Some plastic covers spill onto a flat ring-shaped pan round a vibrating bowl, and would circle there for ever. This piece stands on the pan and turns them back into the bowl.

Requirements:
- The pan lies between the bowl's wall, outside radius 131 and 2 mm thick, and a rim, inside radius 226. The piece is welded to the pan and spans the whole width.
- The wall has a gate 35° wide and 16 mm high at pan level. The piece starts at the gate's downstream edge.
- Covers measure 33 x 17 x 2.7 mm and weigh 1.5 g. The pan carries them in circles. They may lie flat or stand on a long edge.
- Friction can reach 0.6, and nothing may jam.
- At least 50 mm is free above the pan.
- Twelve a year; it shakes with the bowl.

A strip set straight across the pan would simply stop the covers. This one lies along a line that touches a circle of 120 mm radius about the bowl's axis. It meets the covers' path at 58° by the rim and at 24° by the wall. At 58° a cover still slides inward while friction is below cot 58° = 0.62, and it moves more easily the nearer it gets to the gate.

At the gate itself a square-cut edge would still jam a flat cover. The wall is 2 mm thick, so its edge would stand 2 mm in front of the blade's face, and stop a cover that slides along it. The gate is still drawn with such an edge, so covers can jam there until it is changed. The wall's designer is therefore asked for a bevel on that edge, in line with the blade's face and over the gate's whole height of 16 mm. It runs out 5 mm along the wall's inner side, and is ground before the bowl is welded. The blade itself needs no change for it.

That line fixes the length at 137 mm, with 0.2 mm left to wall and rim. The height is 20 mm, so a cover that stands 17 mm high on its long edge is caught as well. It must tip over before it fits through the 16 mm gate, which is to be tested.

A plain rectangle of 2 mm stainless sheet is enough. It is laser cut and stays flat. A blade curved to meet the covers at 42° all along would slide them up to a friction of 1.1, but 0.62 is enough here. It is welded to the pan and lined with the bowl.

The part in CadQuery (millimetres):

```python
"""Scraper. Stands across the pan and leads spilt covers back through the wall's gate.

Drawn lying: x runs along the blade toward the rim, -y points up from the pan, and z away from the bowl's axis."""

import math
import cadquery as cq

BOWLS = {"cover": {"wall": 131, "rim": 228}}
BOWL_T = 2
SCRAPER_R = 120
SCRAPER_H = 20


def block(xs, ys, zs):
    """A box between two x, two y and two z."""
    return (
        cq.Workplane("XY")
        .box(abs(xs[1] - xs[0]), abs(ys[1] - ys[0]), abs(zs[1] - zs[0]))
        .translate((sum(xs) / 2, sum(ys) / 2, sum(zs) / 2))
    )


def scraper_span():
    """Along its own line, from where that touches the circle of SCRAPER_R: to the wall, and to the rim."""
    b = BOWLS["cover"]
    return (
        math.sqrt((b["wall"] + 0.2) ** 2 - SCRAPER_R**2),
        math.sqrt((b["rim"] - BOWL_T - 0.2) ** 2 - (SCRAPER_R + BOWL_T) ** 2),
    )


result = block(scraper_span(), (-SCRAPER_H, 0), (0, BOWL_T))
```
